- Sits on the end of a drive shaft and turns two wheel gears at once. It must fit both kinds of shaft in the shuttle; 800 a year.
- Gears: module 2, 20 degrees, 14 wide. One kind has 50 teeth with axes 72 away, the other 33 teeth at 55.
- Datum: the face of the shaft's ball bearing. The gears lie from 2 to 16 outside it.
- The bearing's inner ring is 27 across. Nothing may rub on its seal or outer ring.
- Shaft end: 19.03 across, with two opposite keys 6 wide and 14 long that stand 2.5 proud. A circlip's groove begins at 15.5.
- Torque: up to 44 N m, both ways, with no play.

Both centre distances call for the same 22 teeth: 2 × (22 + 50) / 2 = 72 mm and 2 × (22 + 33) / 2 = 55 mm. One pinion therefore serves all four places.

At 44 N m the teeth pass 2 kN, 1 kN to each gear. The small pinion meets every tooth most often, so it is hobbed from 16MnCr5, case hardened and ground.

It is 15.5 mm wide, up to the circlip. Over the first 2 mm it is turned down to a 24 mm hub that touches only the bearing's inner ring. The teeth start where the gears do.

The bore is 19 mm, a press fit of 0.03 mm that takes up all play. Two keyways back it up if the fit slips. Each key then sees 44 N m / 9.5 mm / 2 = 2.3 kN, or 66 MPa on its side. The keyways run right through, so they can be broached, and 7 mm of steel remain under the teeth.

The part in CadQuery (millimetres):

```python
"""Pinion."""

import math
import cadquery as cq

MODULE = 2
PINION_TEETH = 22
BACKLASH = 0.1
GEAR_Z = 2
PINION_W = 15.5
PINION_HUB = 24
PINION_BORE = 19
PINION_KEY = (6, 6, 14, 3.5)
PINION_KEYWAY = 12.3


def turned(outline):
    """Revolves a closed outline of (diameter, z) about Z."""
    points = [(d / 2, z) for d, z in outline]
    return cq.Workplane("XZ").polyline(points).close().revolve(360, (0, 0, 0), (0, 1, 0))


def involute_teeth(teeth):
    """The outline of a 20 degree spur gear, with a tooth on +x."""
    pitch_r, involute = MODULE * teeth / 2, lambda a: math.tan(a) - a
    base, root, tip = pitch_r * math.cos(math.radians(20)), pitch_r - 1.25 * MODULE, pitch_r + MODULE
    half = lambda r: (math.pi * MODULE / 2 - BACKLASH) / (2 * pitch_r) + involute(math.radians(20)) - involute(math.acos(min(base / r, 1)))
    low = root + 0.45 * MODULE
    middle, foot = (low + tip) / 2, min(half(low) + 0.25 * MODULE / root, 0.95 * math.pi / teeth)
    at = lambda r, a: (r * math.cos(a), r * math.sin(a))
    pitch = 2 * math.pi / teeth
    outline = cq.Workplane("XY").moveTo(*at(root, -foot))
    for i in range(teeth):
        a = i * pitch
        outline = (
            outline.lineTo(*at(low, a - half(low)))
            .threePointArc(at(middle, a - half(middle)), at(tip, a - half(tip)))
            .threePointArc(at(tip, a), at(tip, a + half(tip)))
            .threePointArc(at(middle, a + half(middle)), at(low, a + half(low)))
            .lineTo(*at(root, a + foot))
            .threePointArc(at(root, a + pitch / 2), at(root, a + pitch - foot))
        )
    return outline.close()


def bore(d, z0, z1):
    return turned([(0, z0), (d + 1, z0), (d, z0 + 0.5), (d, z1 - 0.5), (d + 1, z1), (0, z1)])


# the hub bears on the inner ring alone; the keyways run right through it
relief = cq.Workplane("XY").circle(2 * PINION_HUB).circle(PINION_HUB / 2).extrude(GEAR_Z)
keyways = cq.Workplane("XY").box(2 * PINION_KEYWAY, PINION_KEY[0], PINION_W, centered=(True, True, False))

pinion = (
    involute_teeth(PINION_TEETH)
    .extrude(PINION_W)
    .cut(relief)
    .cut(bore(PINION_BORE, 0, PINION_W))
    .cut(keyways)
)

result = pinion
```
